When a prosthetic knee swings straight, this part softens the landing of its steel head on a steel plate. The plate is 20 mm long, 7.7 wide and 3 thick, with two 2.5 mm through holes 14 mm apart, 3.4 mm behind its front edge. From the point midway between them on its face, the head's pivot lies 13.3 mm behind and 2.3 mm below. With the knee just straight, the head's contact face is a plane through that pivot, rising forward at 35 degrees to the plate; the pocket round it is 21 mm wide and ends 17.7 mm from the pivot. After another 6.5 degrees a steel rib, 4 mm wide, must land on the middle of the plate and take the standing load. All this is with the plate down: a screw in the knee's rear link, which bears on a stem under that midway point, can lift the plate by up to 1.3 mm. A free swing brings up to 2.4 J. It meets sweat, cold down to -10 °C and heat up to 60 °C, and 2,000 are fitted a year.

The rib needs the middle of the plate, so the cushion is split into two wedges with a 5 mm gap between them. Their tops follow the head's sloping face, from about 4 mm high at the rear to 7 at the crest, so with the plate down the whole top touches at once. Over the stem of the plate they give 1.5 mm before the rib lands.

Polyurethane of Shore 60 D is stiff enough for so little travel: an estimated 1.8 J at 2 kN. The hardest free swings will therefore still end on steel, which has to be tried. With the plate lifted by 1.3 mm the wedges take less, as the squeeze falls from 6.5 degrees to 4.3 at the crest and 5.9 at the rear. They also take less at 60 °C, where polyurethane is softer, so both have to be tried too. The wedges' crests stop 1.1 mm short of the pocket's end with the plate down, and 0.3 at full lift, and there is room at the sides to bulge. Their front feet, which stand out as far as the apron, stop 0.4 mm short, or 0.2 at full lift. That is why the apron is only 0.3 mm thick: with 0.6 mm the feet would stop only 0.1 mm short, and foul the pocket's end once the plate is lifted by more than 0.7 mm.

Injection moulding makes wedges, pegs and apron in one shot, parted at the wedges' feet, with 2 degrees of draft on their sides. Two 2.6 mm pegs press into the 2.5 mm holes. A 0.3 mm apron over the plate's front edge joins the wedges. With only 0.2 mm at its hem, it is thinner than polyurethane is usually moulded, so the first shots must show that it fills.

The part in CadQuery (millimetres):

```python
"""Extension bumper. Two wedges of polyurethane, Shore 60 D, that take 1.8 J at 2 kN at the end of the swing and have room to bulge; an apron joins them. They stand toward -z on the stop plate."""

import math
import cadquery as cq

PIVOT_C = (10, 53)  # lower rear
PIVOT_D = (18.5, 116)  # upper rear
REAR_W = 20
LEAD_IN = 0.4
STOP_TIP = (4.1, 104.6)  # front edge of the extension stop, on the assembled knee
STOP_ANGLE = 45
REAR_D = (PIVOT_D[0] - PIVOT_C[0], PIVOT_D[1] - PIVOT_C[1])
REAR_FRONT = STOP_TIP[0] - PIVOT_C[0]
SEAT_DEPTH = 2.8
STOP_PLATE_T = 3
STOP_PLATE_SPAN = (1.5, 9.2)
STOP_SCREW_AT = 4.9
BUMPER_ROOF = 190
BUMPER_X, BUMPER_R, APRON_T, BUMPER_DRAFT = (2.5, 9.5), 16.6, 0.3, 2  # the thin apron keeps the wedges' feet clear of the pocket's end when the plate is lifted
PEG_X = 7
PEG_D = 2.6
FAR = 60  # length of cuts that run right out of a piece


def step(point, length, angle):
    """The point that lies so far from another, at that angle."""
    return (point[0] + length * math.cos(math.radians(angle)), point[1] + length * math.sin(math.radians(angle)))


def on_stop(along, depth):
    """A point of the rear link, so far behind the extension stop's front edge and so far below its face."""
    return step(step((REAR_FRONT, STOP_TIP[1] - PIVOT_C[1]), along, STOP_ANGLE), depth, STOP_ANGLE - 90)


PLATE_FACE = SEAT_DEPTH - STOP_PLATE_T


def stop_plane(depth=0.0):
    """A plane on the stop screw's axis, so far below the stop's face, facing into the rear link."""
    return cq.Plane(origin=(0, *on_stop(STOP_SCREW_AT, depth)), xDir=(1, 0, 0), normal=(0, *step((0, 0), 1, STOP_ANGLE - 90)))


front, rear = (STOP_SCREW_AT - along for along in STOP_PLATE_SPAN)
pivot = stop_plane(PLATE_FACE).toLocalCoords(cq.Vector(0, *REAR_D))
slope, draft = 180 + STOP_ANGLE - BUMPER_ROOF, math.tan(math.radians(BUMPER_DRAFT))
crest, heel = (step((pivot.y, pivot.z), radius, -slope) for radius in (BUMPER_R, (rear + 0.2 - pivot.y) / math.cos(math.radians(slope))))
hem = STOP_PLATE_T - 0.1
side = (
    cq.Workplane("YZ")
    .polyline([(rear, 0), (front, 0), (front + 0.1, hem), (front + APRON_T, hem), (front + APRON_T + 0.1, 0), crest, heel])
    .close()
    .extrude(REAR_W / 2, both=True)
)

(inner, outer), taper = BUMPER_X, -crest[1] * draft
half = [(inner, 0), (inner + taper, crest[1]), (outer - taper, crest[1]), (outer, 0), (outer - 0.1, hem)]
wedges = (
    cq.Workplane("XZ")
    .polyline(half + [(-x, z) for x, z in reversed(half)])
    .close()
    .extrude(FAR, both=True)
)

pegs = (
    cq.Workplane("XY")
    .pushPoints([(PEG_X, 0), (-PEG_X, 0)])
    .circle(PEG_D / 2)
    .extrude(hem)
    .faces(">Z")
    .chamfer(LEAD_IN)
)

result = side.intersect(wedges).union(pegs)
```
